A gearmotor has to be mounted on a worm box whose bolt pattern it does not match, with the motor's rigid 15 mm keyed shaft exactly on the worm's axis. From that axis, the worm box's flange has a 50 mm recess 3 mm deep, a keyed socket from 3 to 33 mm below its face and four M5 threads at ±32 and ±16 mm; the gearhead has a 34 mm boss 7 mm long, a shaft reaching 38 mm from its face, and a 90 mm square body whose centre lies 18 mm to one side, along the 64 mm spacing, with M6 screws coming through it on a 104 mm circle about that centre. The 4.1 kg motor hangs out sideways with its centre of gravity 98 mm from its face (4 N m), its torque is 120 W at 360 rpm = 3.2 N m, and 1,000 are made a year.

Both shafts are rigid and keyed together, so any offset between them would load their bearings at every turn. The plate therefore has a 49.96 mm spigot for the worm box and a 34.04 mm bore for the gearhead's boss on the same axis, machined in one set-up. The blank is laser-cut S235, zinc plated afterwards.

It is 10 mm thick, and the gearhead's M6 screws thread straight into it. Shaft engagement in the worm is then 38 - 10 - 3 = 25 mm.

Two of the four M5 screws fall under the gearhead. Their heads sit in 10 mm counterbores, 0.5 mm below the face, with 4.5 mm of steel beneath them. The other two lie 5 mm outside the gearhead's edge, so the plate extends 11 mm past the square on that side and their heads stay in the open.

CAD program (build123d, mm):

```python
"""Motor plate. Its spigot and bore put the gearhead's shaft on the worm's axis.

The origin is the middle of the gearhead's square, on the worm box's face, with z toward the motor; the worm's axis is at x = 18.
"""

from math import cos, radians, sin
from build123d import *

CLEAR = {3: 3.4, 4: 4.5, 5: 5.5, 6: 6.6, 8: 9, 10: 11}
INPUT_SPIGOT = 50
SPIGOT_L = 2
SPIGOT_PLAY = 0.04
MOTOR_SQ = 90
MOTOR_CIRCLE = 104
MOTOR_OFFSET = 18
MOTOR_BOSS = 34
MOTOR_PLATE_T = 10
MOTOR_EAR = 56
INPUT_SCREWS = [(MOTOR_OFFSET + x, z) for x in (-32, 32) for z in (-16, 16)]
CUT = Mode.SUBTRACT


def polar(r, angle):
    return r * cos(radians(angle)), r * sin(radians(angle))


def circle_of(d, count, start=0):
    return [polar(d / 2, start + 360 * k / count) for k in range(count)]


def outline(points):
    """A polygon; a third number rounds that corner."""
    with BuildSketch(mode=Mode.PRIVATE) as sketch:
        Polygon(*[p[:2] for p in points], align=None)
        for x, y, r in (p for p in points if len(p) == 3):
            fillet(sketch.vertices().sort_by_distance((x, y, 0))[0], r)
    return sketch.sketch


def rect(x0, y0, x1, y1, *r):
    return [(x0, y0, *r), (x1, y0, *r), (x1, y1, *r), (x0, y1, *r)]


def prism(shape, z0, z1, at=((0, 0),), on=Plane.XY, mode=Mode.ADD):
    with BuildSketch(on.offset(z0)) as sketch:
        with Locations(*at):
            add(outline(shape) if isinstance(shape, list) else shape)
    extrude(sketch.sketch, z1 - z0, dir=on.z_dir, mode=mode)


def boss(d, z0, z1, at=((0, 0),), on=Plane.XY, mode=Mode.ADD):
    prism(Face(Wire.make_circle(d / 2)), z0, z1, at, on, mode)


def hole(d, z0, z1, at=((0, 0),), on=Plane.XY):
    boss(d, z0, z1, at, on, CUT)


MOTOR_SCREWS = circle_of(MOTOR_CIRCLE, 4, 45)
PLATE_OUTLINE, PLATE_SEAT = rect(-MOTOR_SQ / 2, -MOTOR_SQ / 2, MOTOR_EAR, MOTOR_SQ / 2, 4), 4.5
SUNK_SCREWS = INPUT_SCREWS[:2]

with BuildPart() as plate:
    prism(PLATE_OUTLINE, 0, MOTOR_PLATE_T)
    boss(INPUT_SPIGOT - SPIGOT_PLAY, -SPIGOT_L, 0, [(MOTOR_OFFSET, 0)])
    hole(MOTOR_BOSS + SPIGOT_PLAY, -SPIGOT_L, MOTOR_PLATE_T, [(MOTOR_OFFSET, 0)])
    hole(6, 0, MOTOR_PLATE_T, MOTOR_SCREWS)
    hole(CLEAR[5], 0, MOTOR_PLATE_T, INPUT_SCREWS)
    hole(10, PLATE_SEAT, MOTOR_PLATE_T, SUNK_SCREWS)

result = plate.part
```
